This door closes the battery bay of a toy quadcopter, and a thumb must open it with 3 to 4 N; 100,000 are needed a year. From the hinge axis, which lies level: the opening is 28.4 mm wide with a level top edge 15.7 mm up and 3 mm corners, in a 0.9 mm wall that leans outward by 16 degrees toward its top and whose outer face passes 2 mm outside the axis. Cradles with 2 mm slots, open from above until feet on the bay's roof close them 1.05 mm above the axis, reach 16.4 mm to each side, the belly's underside lies 2.3 mm below and is cut away to 2.2 mm inside the axis, and the bay's roof, 12.6 mm up and beyond 12.4 mm from the middle, stops the shut door 1.1 mm behind the wall's outer face. The door swings 100 degrees, must stop there by itself, and must clear a plug stowed inside up to 9.7 mm above the axis.

Hinge, stop and latch can all be moulded in one piece of ABS, which leaves nothing to assemble.

The plate is 28 mm wide and 1.1 mm thick, so it lies flush when it meets the roof. Pins of 1.8 mm reach 16.2 mm to each side and turn freely in the slots. A heel stands 1.5 mm out from the face along the lower edge and meets the belly at 100 degrees.

The latch is a U spring, 9 mm wide, above the stowed plug. Its upper limb thickens from 1.1 mm at the thumb tab toward the bend, which spreads the strain. The barb reaches 0.7 mm behind the top edge. The pins settle 0.1 mm in their slots under the thumb, which leaves the barb 0.6 mm to sink. The bend and the lower limb are 1.3 mm thick: in ABS of 2,300 MPa the U gives about 0.18 mm per newton at the barb, so the opening force is about 3.3 N, an estimate to be tested. At 1.5 mm the U would give only 0.14 mm per newton, and a barb that reached 0.9 mm would take nearly 6 N. The barb's tip also swings about 0.5 mm outward as it sinks, and would jam on a wall only 0.2 mm away. Its catching face therefore lies 0.7 mm behind the wall, which lets the shut door stand out by as much.

The mould opens square to the plate. A blade in it forms the U's hollow, and the latch's sides lean 3 degrees where the halves shut on each other, so no slide is needed.

CAD program (build123d, mm):

```python
"""Battery door. z runs up the door from its hinge, y into the bay. BELLY_Z and HINGE_Z are heights from the seam between the shells."""

import math
from build123d import *

WALL = 0.9
SHUT_OFF = 3  # least lean of a face that the mould's halves close along
BELLY_Z = -26.5
BELLY_END = 16
KNUCKLE, HINGE_Z, HINGE_PIN, PIN_END, DOOR_OPEN = 2, -24.2, 1.8, 16.2, 100
DOOR_W = 28
DOOR_H = 16.4
DOOR_T = 1.1
DOOR_GAP = 0.2
SWUNG, HEEL_OUT = math.radians(BELLY_END + DOOR_OPEN), 1.5
HEEL = -(KNUCKLE + DOOR_GAP) * math.sin(SWUNG) + (BELLY_Z - HINGE_Z) * math.cos(SWUNG)  # meets the belly when the door is open
LATCH_W = 9
LATCH_LOW = 10.1
LATCH_TOP = 16.1
LATCH_IN = 5.7
BARB = 1.25
LATCH_T, LATCH_TAPER, LATCH_FALL, CATCH = 1.3, 0.25, 0.9, WALL + 0.7 - KNUCKLE  # room for the barb's tip, which swings outward as it sinks


def tan(degrees):
    return math.tan(math.radians(degrees))


def rounded(corners):
    """A closed outline through corners (x, y, radius)."""
    with BuildSketch() as sketch:
        with BuildLine():
            Polyline(*(c[:2] for c in corners), close=True)
        make_face()
        for x, y, r in corners:
            if r:
                fillet(sketch.vertices().sort_by_distance((x, y, 0))[0], r)
    return sketch.sketch


def both_sides(half):
    return [*half, *((-x, *rest) for x, *rest in reversed(half))]


def latch_loop(share):
    """The latch's U spring: its outline (0), its hollow (1), or what lies between. It thickens from the tab to the bend."""
    half, thin, thick, taper = (LATCH_TOP - LATCH_FALL - LATCH_LOW) / 2, share * DOOR_T, share * LATCH_T, share * LATCH_TAPER
    top, low, end, bend = LATCH_TOP - thin, LATCH_LOW + thick, LATCH_IN + half - thick, half - (thin + taper + thick) / 2 - 0.2
    return rounded([(-KNUCKLE, top, 0), (-KNUCKLE, low, 0), (end, low + 0.15, bend), (end, top - LATCH_FALL - taper, bend), (CATCH + 0.4, top, 0)])


def latch_plan():
    """The latch from above, with its sides leaning for the mould's shut-off."""
    widest, end = DOOR_T / 2 - KNUCKLE, 9
    return rounded(both_sides([(LATCH_W / 2 - 0.05, -4, 0), (LATCH_W / 2, widest, 0), (LATCH_W / 2 - (end - widest) * tan(SHUT_OFF), end, 0)]))


face = -KNUCKLE
with BuildPart() as latch:  # U spring with its barb and thumb tab
    with BuildSketch(Plane.YZ):
        add(latch_loop(0))
        add(latch_loop(1), mode=Mode.SUBTRACT)
        add(rounded([(face, LATCH_TOP - DOOR_T, 0), (face, LATCH_TOP, 0), (face - 1.6, LATCH_TOP - 0.02, 0.3), (face - 1.6, LATCH_TOP - DOOR_T + 0.02, 0.3)]))
        Polygon((CATCH, LATCH_TOP - 0.6), (CATCH + 4, LATCH_TOP - 0.6), (CATCH + 0.4, LATCH_TOP + BARB), (CATCH, LATCH_TOP + BARB), align=None)
    extrude(amount=LATCH_W, both=True)
    extrude(latch_plan(), 2 * DOOR_H, dir=(0, 0, 1), mode=Mode.INTERSECT)
with BuildPart() as door:
    with BuildSketch(Plane.XZ.offset(KNUCKLE - DOOR_T)):
        notch = LATCH_W / 2 + 1
        add(rounded(both_sides([(DOOR_W / 2, 0, 0), (DOOR_W / 2, DOOR_H, 3.1), (notch, DOOR_H, 0), (notch, LATCH_LOW + LATCH_T, 0)])))
    extrude(amount=DOOR_T)
    with BuildSketch(Plane.YZ):
        Circle(KNUCKLE)
        Rectangle(KNUCKLE, KNUCKLE, align=(Align.MAX, Align.MIN))
        add(rounded([(-1, HEEL, 0), (-1, HEEL + 1.6, 0), (face - HEEL_OUT, HEEL + 1.5, 0.7), (face - HEEL_OUT, HEEL, 0)]))
    extrude(amount=DOOR_W / 2, both=True)
    Cylinder(HINGE_PIN / 2, 2 * PIN_END, rotation=(0, 90, 0))
    add(latch.part)

result = door.part
```
